The rating of a three-phase reactor has to stay readable on the unit for its whole life, in a closed cabinet with air up to 50 °C and on a core that runs warmer. The place for it is the varnished front face of the lower yoke, 90 long and 19.5 high. From the middle of that face's lower edge, two 5 mm holes lie at x = ±40, 9.75 up, and ribs of the coil formers hang over the top 2.6 of the face. Nothing rubs on it. Each unit needs one, 20,000 a year.

Self-adhesive polyester film suits a warm, varnished steel face and needs no holes or rivets in the core. It is cut on a steel-rule die, 50 x 16.5 and 0.1 thick.

The height comes from the ribs. They leave 16.9 of the face free, so a label set on the lower edge clears them by 0.4. At 50 long it ends 12.5 short of the holes on each side and lies on flat metal everywhere. The corners have a radius of 1.5, since square corners are the first to lift.

The model, in FreeCAD:

```python
"""Label. The origin is the middle of its back, 8.25 above the middle of the yoke face's lower edge; Y points up, Z out of the face."""

import FreeCAD as App
import Part
from FreeCAD import Vector

LABEL_L, LABEL_H, LABEL_T, LABEL_R = 50, 16.5, 0.1, 1.5

label = Part.makeBox(LABEL_L, LABEL_H, LABEL_T, Vector(-LABEL_L / 2, -LABEL_H / 2, 0))
corners = [
    e
    for e in label.Edges
    if abs(e.CenterOfMass.z - LABEL_T / 2) < 1e-6
]
label = label.makeFillet(LABEL_R, corners)

result = label
Part.show(result)
```
